After each injection a needle is rinsed here, inside and out, with up to 500 µl of solvent pushed through it. The part also receives an injection valve's waste and drains everything.

Datum: the needle's axis at the mounting floor; x runs rearwards. The 0.7 mm needle comes down to 8.5 mm above the floor. A sprung foot with a 15 mm face comes first and must land no higher than 38 mm; a 1.6 mm sleeve projects 5.9 mm below that face.

The floor has 3.4 mm screw holes at x = -5 and 31, and 10.2 mm openings at x = 8 (drain, 1/8 inch tube) and x = 22 (waste, 1/16 inch tube). Both tubes use 1/4-28 flat-bottom fittings. Waste must end in open air 13 mm above the floor, or it siphons.

A rack passes 12 mm to one side; an injection port stands 22 mm ahead. Water, alcohols, acetonitrile. 200 a year.

I mill it from one block of PEEK, which bears the solvents and takes threads: 46 x 18 x 37 mm, so the foot lands 1 mm below its limit.

The needle enters a blind cup 3 mm across and 30 mm deep, 1.5 mm clear of the tip. Up to the weir it holds about 200 µl, so a full rinse changes it more than twice. Its mouth opens to 5 mm for the sleeve. Solvent rises round both and leaves through a 2 mm wide weir, 1 mm below the top, which stays open under the foot.

The weir spills into a gutter 8 mm wide with its floor at 13 mm, where the waste bore ends. A 6 mm sump, 3 mm deeper, leads to the drain's 2.4 mm bore, wider than the waste's 1.5 mm.

Cup and gutter are cut from above, the ports and two M3 holes from below. All pockets have round ends that a cutter leaves anyway.

CAD program (CadQuery, mm):

```python
"""Wash well."""

import cadquery as cq

LP_THREAD = 6.35
LP_CORE = 5.45
LP_DEPTH = 7
SEAL_Z = 8
SEAL_H = 5
WELL_BLOCK = ((-10, 36), (-9, 9), (0, 37))
CUP = (3, 30)
WEIR = (2, 1)
GUTTER_W = 8
SUMP = (6, 10)
DRAIN_X = 8
WASTE_X = 22
DRAIN_BORE = 2.4
WASTE_BORE = 1.5

WELL_PORTS = [(x, 0) for x in (WASTE_X, DRAIN_X)]
WELL_FIXINGS = [(x, 0) for x in (-5, 31)]


def block(xs, ys, zs):
    return (
        cq.Workplane("XY", origin=(xs[0], ys[0], zs[0]))
        .box(xs[1] - xs[0], ys[1] - ys[0], zs[1] - zs[0], centered=False)
    )


def drills(places, d, depth=6):
    return cq.Workplane("XY").pushPoints(places).circle(d / 2).extrude(depth)


def flat_port(places):
    thread = drills(places, LP_THREAD, LP_DEPTH - 1.4)
    return thread.union(drills(places, LP_CORE, LP_DEPTH))


top = WELL_BLOCK[2][1]
well = (
    block(*WELL_BLOCK)
    .edges("|Z")
    .fillet(3)
    .faces(">Z")
    .workplane(origin=(0, 0, top))
    .cskHole(CUP[0], 5, 90, depth=CUP[1])
)

for ends, width, floor in (((0, DRAIN_X), WEIR[0], top - WEIR[1]), ((DRAIN_X, WASTE_X), GUTTER_W, SEAL_Z + SEAL_H)):
    well = well.cut(
        cq.Workplane("XY", origin=(sum(ends) / 2, 0, floor))
        .slot2D(ends[1] - ends[0] + width, width)
        .extrude(top)
    )

well = well.cut(
    cq.Workplane("XY", origin=(DRAIN_X, 0, SUMP[1]))
    .circle(SUMP[0] / 2)
    .extrude(top - SUMP[1])
)

well = well.cut(flat_port(WELL_PORTS))
for port, bore in zip(WELL_PORTS, (WASTE_BORE, DRAIN_BORE)):
    well = well.cut(drills([port], bore, top))
well = well.cut(drills(WELL_FIXINGS, 3, 9))

result = well
```
